- Purpose: clamp the rubber bellows of a mower's cutter to the chassis floor, watertight all round.
- Datum: the chassis's clamping face, z 0, on the cutter's axis; mm.
- Clamping face: a ring from radius 60 to 63.
- Bellows flange: radius 56 to 66.6, 3 thick. It seals when squeezed to 2.4.
- Six chassis posts, 6.2 across, tops at z 2.4, at radius 70, every 60° from 45°, cored for 2.9 screws.
- Two rod sockets, 13.5 across, stand at radius 74, at 135° and 315°, up to z 6.
- The cutter moves up and down inside radius 53. Outside radius 67, its guides come down to z 7 over the sockets.
- Splashed from below; dry above. One per mower, 20,000 a year.

An even squeeze matters more here than strength. The post tops stand 2.4 mm above the face, so a flat ring that lands on them squeezes the 3 mm rubber by 0.6 mm, however hard the screws are driven.

The ring covers the bellows' flange exactly, radius 56 to 66.6, and is 3 mm thick. Six ears reach out to the posts. Between the ears it stays inside radius 67, clear of the rod sockets.

The screws are 70 mm apart, and a flat ring would bow upward between them and leak there. I therefore stand a rib along the inner edge, 6 mm high and about 2.4 mm thick, where the cutter still passes freely. Glass-filled polypropylene creeps less under lasting pressure than the plain grade and doesn't mind damp. Ring, rib and holes all leave a two-part mould without slides.

CAD program (FreeCAD, mm):

```python
"""Bellows ring, about the cutter's axis. Here z counts up from the lawn, so the chassis's clamping face is at z 123, not 0."""

import math
import FreeCAD as App
import Part
from FreeCAD import Vector

UP = Vector(0, 0, 1)
WALL = 3  # chassis
SMALL = (6.2, 2.2, 3.4)  # thread-forming 2.9
THROAT_Z = 123
BELLOWS_R = (46, 56)
BELLOWS_RIM_R, BELLOWS_RIM_T, BELLOWS_SQUEEZE = 66.6, 3, 0.6
RING_Z, RING_SCREWS_R, RING_SCREWS = THROAT_Z + BELLOWS_RIM_T - BELLOWS_SQUEEZE, 70, range(45, 405, 60)
EAR_R = 4.5


def spot(angle, along, across=0, z=RING_Z):
    """The point along and across the ray at angle, at height z."""
    return App.Rotation(UP, angle).multVec(Vector(along, across, z))


bore, top = BELLOWS_R[1], RING_Z + WALL

# rim with a rounded ear at each screw
foot = math.sqrt(BELLOWS_RIM_R**2 - EAR_R**2)
edges = []
for angle in RING_SCREWS:
    start, end = spot(angle, foot, -EAR_R), spot(angle, foot, EAR_R)
    right, left = spot(angle, RING_SCREWS_R, -EAR_R), spot(angle, RING_SCREWS_R, EAR_R)
    following = spot(angle + RING_SCREWS.step, foot, -EAR_R)
    edges += [
        Part.LineSegment(start, right).toShape(),
        Part.Arc(right, spot(angle, RING_SCREWS_R + EAR_R), left).toShape(),
        Part.LineSegment(left, end).toShape(),
        Part.Arc(end, spot(angle + RING_SCREWS.step / 2, BELLOWS_RIM_R), following).toShape(),
    ]
clamp = Part.Face(Part.Wire(edges)).extrude(UP * WALL)

clamp = clamp.cut(Part.makeCylinder(bore, WALL + 2, Vector(0, 0, RING_Z - 1)))
for angle in RING_SCREWS:
    clamp = clamp.cut(Part.makeCylinder(SMALL[2] / 2, WALL + 2, spot(angle, RING_SCREWS_R, z=RING_Z - 1)))

profile = [(bore, top), (bore + 2.4, top), (bore + 2.2, top + 6), (bore + 0.2, top + 6), (bore, top)]
lip = Part.Face(Part.makePolygon([Vector(r, 0, z) for r, z in profile])).revolve(Vector(0, 0, 0), UP, 360)
clamp = clamp.fuse(lip).removeSplitter()  # it keeps the ring flat between its screws

result = clamp
Part.show(result)
```
